- Closes the lower end of a machine leg and carries the leg's levelling foot.
- Leg: mild-steel square tube, 100 x 100 x 6 mm, outer corner radius 12 mm, open at its end. Datum: the leg's axis and end face.
- Levelling foot: M20 x 2.5 stem on the leg's axis, turned to set the height. It may rise freely inside the tube. A locknut, 30 mm across flats, tightens from below.
- Load: machine and glass weigh 1770 kg on four feet. On an uneven floor two feet carry it all, 8.7 kN each.
- Nothing may stand out beyond the leg's sides.
- Workshop floor, with oil and washing water.
- 320 a year.

The plate has to turn a point load on the stem into a load on the tube's walls, and hold the thread. I cut it by plasma from 19.05 mm S235, which welds readily to the leg and is painted with it.

The outline repeats the tube's, 100 mm square with 12 mm corners, so it ends flush. With square edges, a weld bead on the flush joint would stand out some 2 mm beyond the leg's sides, and grinding it off would take most of the weld. So the upper edge has a bevel of 4 mm x 45 degrees all round, which the weld fills and which is then ground flush. The inner 2 mm of the tube's wall still stand on the plate. An M20 thread goes right through the middle. Its length is nearly one diameter, enough for a foot that is adjusted under load.

Taken as a beam across the 88 mm bore, with the hole removed, the plate sees 8700 x 88 / 4 = 191 N m. Over a section of 80 x 19.05 mm, less the bevel at both edges, that is 41 MPa, well below yield. A welded-in nut would save plate thickness but add a part and a weld to each leg.

The part in CadQuery (millimetres):

```python
"""Foot plate, on the leg's axis; z = 0 is its underside, and its top at z = 19.05 meets the leg's end face."""

import cadquery as cq

TUBE, TUBE_WALL = 100, 6
FOOT_PLATE_T = 19.05
WELD_BEVEL = 4  # round the upper edge; the weld to the leg fills it and is ground flush
THREAD = 20  # threads are plain, at the major diameter

result = (
    cq.Workplane("XY")
    .box(TUBE, TUBE, FOOT_PLATE_T, centered=(True, True, False))
    .edges("|Z")
    .fillet(2 * TUBE_WALL)
    .faces(">Z")
    .edges()
    .chamfer(WELD_BEVEL)
    .faces(">Z")
    .workplane(origin=(0, 0, FOOT_PLATE_T))
    .hole(THREAD)
)
```
